This case closes the front of a drill's gearbox, keeps its grease in and supports the shafts at peaks of 6 N m; 100,000 yearly. From its joint face and the motor axis, in mm: the spindle lies 20 up, carries a 41.6 wheel and runs in a screwed nose with a 20.5 pilot from 52.5 to 56.5 forward, an M22 x 1.5 thread and a shoulder at 68.2; the countershaft's 10 x 16 bush starts 44.7 forward, 1.4 up, 15.9 right, with a 14 x 1 shim ring behind it; a 4 mm fork pin ends 61 forward, 3 up, 17 left. Two 3 mm dowels (17.5 up, 29.5 right; 29 down, 8 left) and three 4.2 screws (25.6 up, 24 to each side; 35 down) hold it to the gearbox's rear cover, the screws running on through that into the motor housing; on the left a 21.5 wide thumb slider moves its 4.4 long stem, 11.6 up, from 38 back to 25, latched by a 5 plunger 4 up, 21.6 forward; under the stem's slot the fork carries a shutter, 7 wide, whose outside runs 28 left.

At 6 N m the wheel's teeth carry 300 N along the pitch circle; at their pressure angle of 25 degrees they push with 331 N, and two bearing seats must hold their distance under that. Die-cast aluminium A380 is stiff enough with walls of about 2.7 mm, and casting gives bosses, slider track and screw wells without machining. The joint face is milled and the seats are bored to size. The outside is painted.

The nose's seat has two steps: a plain 20.5 mm bore that centres it, then the thread, which only clamps. A thread alone would leave the spindle off its line. The countershaft's boss is tied by a rib to the nose's boss, so that the gear force between the two stays in a short piece of metal.

The slider runs in a sunk track, 22 mm wide at its floor. The track's side walls, about 2 mm deep, would drag on the die's slide if they stood straight, so they open outward by 2 degrees, 0.07 mm a side. The walls of the two sunk speed marks beside the track, 0.6 mm deep, open outward by the same angle. The slot in the track's floor is 17.4 mm long, so the stem stops at its ends after about 13 mm. Each dowel hole has 0.02 mm of play.

The part in FreeCAD (millimetres):

```python
"""Gear case.

The origin lies on the motor axis, 7.5 behind the joint face; x points down, y to the left, z forward.
"""

import math
import FreeCAD as App
import Part
from FreeCAD import Vector

JOINT, CASE_FRONT = 7.5, 76
JOINT_ROW = (JOINT, -45.35, 33.35, 33.85, -3, 2.8, 2.4)
CASE = [JOINT_ROW, (30, -45, 32.6, 33.5, -3, 2.8, 2.4), (52, -44.6, 31.6, 33.1, -3.2, 2.78, 2.4), (58, -44.4, 30.3, 32.9, -4, 2.75, 2.4), (63, -44.2, 27.8, 32.5, -6, 2.7, 2.4),
        (68.5, -43.9, 22, 31.7, -9, 2.72, 2.4), (72.7, -43, 14, 30.4, -14, 2.85, 2.4), (75, -41, 6, 27, -17, 2.6, 2.4), (CASE_FRONT, -38.5, 0, 24, -19, 2.5, 2.4)]
CASE_ROOM = [(JOINT - 1, -42.7, 30.7, 31.2, -3, 2.8, 2.4), (30, -42.3, 29.9, 30.7, -3, 2.8, 2.4), (52, -41.8, 28.7, 30.2, -3.2, 2.78, 2.4), (57, -41.6, 27.6, 30, -4, 2.75, 2.4),
             (62, -41.4, 25, 29.4, -6, 2.7, 2.4), (66.5, -41.1, 20, 28.2, -9, 2.65, 2.4), (70.3, -40.2, 12.7, 26.6, -13, 2.65, 2.4), (73, -37.5, 2, 23.5, -18, 2.6, 2.4)]
LUG_X, LUG_R, LUG_END, LUG_SEAT = 35, 6, 55.5, 48
TOP_SCREWS, TOP_SEAT = [(-25.6, 24), (-25.6, -24)], 60
CASE_SCREWS = [*TOP_SCREWS, (LUG_X, 0)]
DOWELS, DOWEL_D, DOWEL_L = [(-17.5, -29.5), (29, 8)], 3, 10  # they line up the bushes of cover and case
FLANK_POCKETS, POCKET_W, POCKET_Z = [(-46, -36), (-34.8, -22.4), (13.5, 26)], 4.4, 39.5  # from x to x
SPEED_MARKS, SPEED_MARK = [(11.2, 19.5), (11.2, 55.3)], (4.6, 9.2, 1.5)  # x, z of two sunk fields beside the slider; their size and corner radius
NOSE_AF = 35
NOSE_THREAD = 22
NOSE_PITCH = 1.5
NOSE_BACK = 60
NOSE_SEAT = CASE_FRONT - 0.3
NOSE_PILOT = NOSE_THREAD - NOSE_PITCH
PILOT_END = 64
MOTOR_PINION, INPUT_WHEEL = (0.5, 9, 0.35, 20, 25, 0.05), (0.5, 49, -0.35, 20, -25, 0.05)
LOW_PINION, LOW_WHEEL = (1, 9, 0.2, 25, 0, 0.05), (1, 40, -0.2, 25, 0, 0.1)


def pitch_d(gear):
    return gear[0] * gear[1] / math.cos(math.radians(gear[4]))


SPINDLE_X = -20
FIRST_CENTRES, SECOND_CENTRES = ((pitch_d(a) + pitch_d(b)) / 2 for a, b in ((MOTOR_PINION, INPUT_WHEEL), (LOW_PINION, LOW_WHEEL)))
COUNTER_X = (FIRST_CENTRES**2 + SPINDLE_X**2 - SECOND_CENTRES**2) / (2 * SPINDLE_X)
COUNTER_Y = -math.sqrt(FIRST_CENTRES**2 - COUNTER_X**2)
COUNTER_TURN = math.degrees(math.atan2(-COUNTER_Y, SPINDLE_X - COUNTER_X))  # from the countershaft toward the spindle
FRONT_BUSH = (6, 10, 16)
FRONT_BUSH_Z = 52.2
FRONT_SHIM = (8.06, 14, 1)  # its bore clears the journal's radius, and a recess in the case centres it
SHIM_T = 0.5
SHIFT = 13
TRACK_X, TRACK_W, TRACK_Y, TRACK_Z = -4, 22, 32.8, (18.7, 55)
DIE_DRAFT = 2  # degrees by which the walls of track and speed marks open outward, for the die's slide
STEM_X, STEM_Z, STEM_W, STEM_L = -11.6, 45.5, 4, 4.4
PLUNGER_Z, PLUNGER_D, PLUNGER_RECESS = 29.1, 5, (6, 0.5)  # its closed end lies in the track, its ball bears on the fork
PLUNGER_Y = 25.7
PRESS, SLIP = 0.03, 0.02  # the interference of a press fit between metals, and the play of a fit that locates
GUIDE_AT = (-3, 17)
GUIDE_D = 4
GUIDE_L = 60
GUIDE_Z = 8.5
SHUTTER_Y = 28


def oval(z, top, bottom, half, widest, full_top, full_bottom):
    """The outline that one row describes."""
    points = []
    for k in range(24):
        c, s = math.sin(k * math.pi / 12), -math.cos(k * math.pi / 12)
        n, reach = (full_bottom, bottom - widest) if c > 0 else (full_top, widest - top)
        r = (abs(c) ** n + abs(s) ** n) ** (-1 / n)
        points.append(Vector(widest + reach * r * c, half * r * s, z))
    curve = Part.BSplineCurve()
    curve.interpolate(Points=points, PeriodicFlag=True, Parameters=[float(k) for k in range(25)])
    return Part.Wire([curve.toShape()])


def even(rows, count):
    """Rows at even steps, on curves that pass through the given ones and never overshoot them."""
    steps = [math.dist(a[:4], b[:4]) for a, b in zip(rows, rows[1:])]
    rates = [[(v - u) / h for u, v in zip(a, b)] for a, b, h in zip(rows, rows[1:], steps)]
    slopes = [rates[0], *([2 * p * q / (p + q) if p * q > 0 else 0 for p, q in zip(a, b)] for a, b in zip(rates, rates[1:])), rates[-1]]
    for i in range(count):
        s, k = i * sum(steps) / (count - 1), 0
        while k < len(steps) - 1 and s > steps[k]:
            s, k = s - steps[k], k + 1
        t, h = s / steps[k], steps[k]
        yield [(1 + 2 * t) * (1 - t) ** 2 * a + t * (1 - t) ** 2 * h * p + t * t * (3 - 2 * t) * b + t * t * (t - 1) * h * q
               for a, b, p, q in zip(rows[k], rows[k + 1], slopes[k], slopes[k + 1])]


def lofted(rows, count=0):
    wires = [oval(*row) for row in (even(rows, count) if count else rows)]
    return Part.makeLoft(wires, True, len(rows) == 2, False, 8)


def inset(row, by, z=None):
    return (row[0] if z is None else z, row[1] + by, row[2] - by, row[3] - by, *row[4:])


def side(x, z):
    """A place whose z axis points to the drill's left side."""
    return App.Placement(Vector(x, 0, z), App.Rotation(Vector(1, 0, 0), -90))


def peg(at, d, z0, z1, draft=0):
    """A round feature, d across at z0, that narrows by the draft toward z1."""
    height = abs(z1 - z0)
    end = d - 2 * height * math.tan(math.radians(draft))
    start, axis = Vector(at[0], at[1], z0), Vector(0, 0, z1 - z0)
    if draft:
        return Part.makeCone(d / 2, end / 2, height, start, axis)
    return Part.makeCylinder(d / 2, height, start, axis)


def bar(at, w, l, z0, z1, draft=0):
    """A rectangular feature, w by l at z0, that narrows by the draft toward z1."""
    height = abs(z1 - z0)
    lean = height * math.tan(math.radians(draft))
    wedge = Part.makeWedge(-w / 2, 0, -l / 2, lean - l / 2, lean - w / 2, w / 2, height, l / 2, l / 2 - lean, w / 2 - lean)
    wedge.Placement = at * App.Placement(Vector(0, 0, z0), App.Rotation(Vector(1, 0, 0), 90 if z1 > z0 else -90))
    return wedge


def rounded_bar(at, w, l, r, z0, z1, draft):
    """A bar whose corners have the radius r at z0."""
    lean = abs(z1 - z0) * math.tan(math.radians(draft))
    wires = []
    for z, radius in ((z0, r), (z1, r - lean)):
        arcs = [Part.makeCircle(radius, Vector(i * (w / 2 - r), j * (l / 2 - r), z), Vector(0, 0, 1), 90 * k, 90 * k + 90)
                for k, (i, j) in enumerate(((1, 1), (-1, 1), (-1, -1), (1, -1)))]
        edges = []
        for k, arc in enumerate(arcs):
            edges += [Part.makeLine(arcs[k - 1].Vertexes[-1].Point, arc.Vertexes[0].Point), arc]
        wires.append(Part.Wire(edges))
    part = Part.makeLoft(wires, True, True)
    part.Placement = at
    return part


def lug(z0, z1, draft=0):
    """The lobe along the underside that takes the bottom screw."""
    wires = []
    for z in (z0, z1):
        less = z * math.tan(math.radians(draft))
        flank = [(LUG_X + x - less, y - less) for x, y in ((-7, 17), (-2.3, 9), (1, 6.4), (4.5, 4.2))]
        points = [*flank, (LUG_X + LUG_R - less, 0), *((x, -y) for x, y in flank[::-1])]
        points = [Vector(x, y, z) for x, y in points]
        curve = Part.BSplineCurve()
        curve.interpolate(Points=points, InitialTangent=Vector(1, -1, 0), FinalTangent=Vector(-1, -1, 0))
        inner = Vector(LUG_X - 12, 0, z)
        wires.append(Part.Wire([curve.toShape(), Part.makeLine(points[-1], inner), Part.makeLine(inner, points[0])]))
    return Part.makeLoft(wires, True, True)


CASE_SEATS = [(COUNTER_X, COUNTER_Y, FRONT_BUSH[1], FRONT_BUSH_Z, FRONT_BUSH_Z + FRONT_BUSH[2] + 0.6), (COUNTER_X, COUNTER_Y, FRONT_SHIM[1] + 0.5, FRONT_BUSH_Z - SHIM_T, FRONT_BUSH_Z),
              (SPINDLE_X, 0, NOSE_PILOT, NOSE_BACK, CASE_FRONT), (SPINDLE_X, 0, NOSE_THREAD, CASE_FRONT, PILOT_END), (SPINDLE_X, 0, NOSE_AF - 1, CASE_FRONT, NOSE_SEAT),
              (*GUIDE_AT, GUIDE_D - PRESS, GUIDE_Z + GUIDE_L - 8, GUIDE_Z + GUIDE_L + 1), *((*at, DOWEL_D + SLIP, JOINT, JOINT + DOWEL_L / 2 + 1.5) for at in DOWELS)]


def bore(part, seats):
    for x, y, d, mouth, floor in seats:
        part = part.cut(peg((x, y), d, mouth, floor))
    return part


def case_outside():
    pad = rounded_bar(side(-2.4, 37.2), 43, 59, 10, 20, 38, 20)
    length, lean = TRACK_Z[1] - TRACK_Z[0], 3 * math.tan(math.radians(DIE_DRAFT))
    corner = Vector(TRACK_X - TRACK_W / 2, TRACK_Y, TRACK_Z[0])
    track = Part.makeWedge(0, 0, 0, -5, -lean, TRACK_W, 3, length, length + 5, TRACK_W + lean, corner)  # ramps at both ends
    return (
        lofted([inset(row, -1.5) for row in CASE], 24)  # the pad that the slider's track lies in
        .common(pad)
        .fuse(lofted(CASE, 26))
        .fuse(lug(JOINT, LUG_END, 0.65))
        .removeSplitter()
        .cut(track)
        .cut(bar(side(-16, 70.8), 13, 5, 29.2, 40, -3))  # pocket at the nose
        .cut(flank_pockets())
        .cut(speed_marks())
    )


def speed_marks():
    w, h, r = SPEED_MARK
    marks = [rounded_bar(side(x, z), w, h, r, 35, 25, DIE_DRAFT) for x, z in SPEED_MARKS]  # from just outside the pad
    return Part.makeCompound(marks).cut(lofted([inset(row, -0.9) for row in CASE], 24))


def flank_pockets():
    pockets = []
    for x0, x1 in FLANK_POCKETS:
        for turn in (0, 180):
            at = side((x0 + x1) / 2, POCKET_Z) * App.Placement(Vector(0, 0, 0), App.Rotation(Vector(1, 0, 0), turn))
            pockets.append(bar(at, x1 - x0, POCKET_W, 40, 14, 0.6))
    return Part.makeCompound(pockets).cut(lofted([inset(CASE[1], 1.3), inset(CASE[2], 1.3)]))


def case_core():
    """The room for the gears"""
    core = lofted(CASE_ROOM, 22)
    channel = App.Placement(Vector(LUG_X - 3, 0, 0), App.Rotation())
    core = core.fuse(bar(channel, 11.6, 6, JOINT - 1, LUG_SEAT - 3.5, 0.8))  # channel for the bottom screw
    core = core.cut(peg((SPINDLE_X, 0), NOSE_THREAD + 7, NOSE_BACK, CASE_FRONT, -2))
    for at in TOP_SCREWS:
        core = core.cut(peg(at, 12.4, TOP_SEAT - 3.5, CASE_FRONT, -1.5))
    counter = (COUNTER_X, COUNTER_Y)
    core = core.cut(peg(counter, FRONT_SHIM[1] + 2.2, FRONT_BUSH_Z - SHIM_T, CASE_FRONT, -1.5))
    tie = App.Placement(Vector(COUNTER_X, COUNTER_Y, 0), App.Rotation(Vector(0, 0, 1), COUNTER_TURN)) * App.Placement(Vector(8, 0, 0), App.Rotation())
    core = core.cut(bar(tie, 6, 7, NOSE_BACK + 0.5, CASE_FRONT, -2))  # ties this boss to that of the nose
    core = core.fuse(peg(counter, 8, FRONT_BUSH_Z - 1, CASE_FRONT - 5, 2))
    detent = App.Placement(Vector((STEM_X + TRACK_X) / 2, TRACK_Y, 0), App.Rotation())
    core = core.cut(bar(detent, 17, 2 * (TRACK_Y - SHUTTER_Y - 0.55), PLUNGER_Z - 4.5, CASE_FRONT, -0.55))  # pad that holds the detent; the fork's shutter runs under it
    core = core.cut(peg(GUIDE_AT, GUIDE_D + 3.6, GUIDE_Z + GUIDE_L - 8, CASE_FRONT, -2))
    for at in DOWELS:
        core = core.cut(peg(at, DOWEL_D + 3, JOINT - 2, CASE_FRONT, -0.6))
    (x0, y0), (x1, y1) = DOWELS[0], TOP_SCREWS[1]
    between = App.Placement(Vector((x0 + x1) / 2, (y0 + y1) / 2, 0), App.Rotation())
    return core.cut(bar(between, 7, 6, TOP_SEAT - 3, CASE_FRONT, -2))  # ties a dowel's boss to that of the screw beside it


def case_wells():
    """The sunk seats of the three long screws"""
    wells = []
    for at, seat in zip(CASE_SCREWS, (TOP_SEAT, TOP_SEAT, LUG_SEAT)):
        wells.append(peg(at, 8.3, seat, CASE_FRONT + 1, -0.8))
        wells.append(peg(at, 4.7, seat + 1, seat - 4, 1))
    return wells[0].multiFuse(wells[1:])


def shift_slot():
    return bar(side(STEM_X, STEM_Z - SHIFT / 2), STEM_W + 1.2, STEM_L + SHIFT, 28, TRACK_Y + 1, -0.6)


case = case_outside()
for core in (case_core(), case_wells(), shift_slot()):
    case = case.cut(core)
case = bore(case, CASE_SEATS)
for d, y in ((PLUNGER_D - PRESS, PLUNGER_Y), (PLUNGER_RECESS[0], TRACK_Y - PLUNGER_RECESS[1])):
    case = case.cut(Part.makeCylinder(d / 2, 40 - y, Vector(TRACK_X, y, PLUNGER_Z), Vector(0, 1, 0)))

result = case
Part.show(result)
```
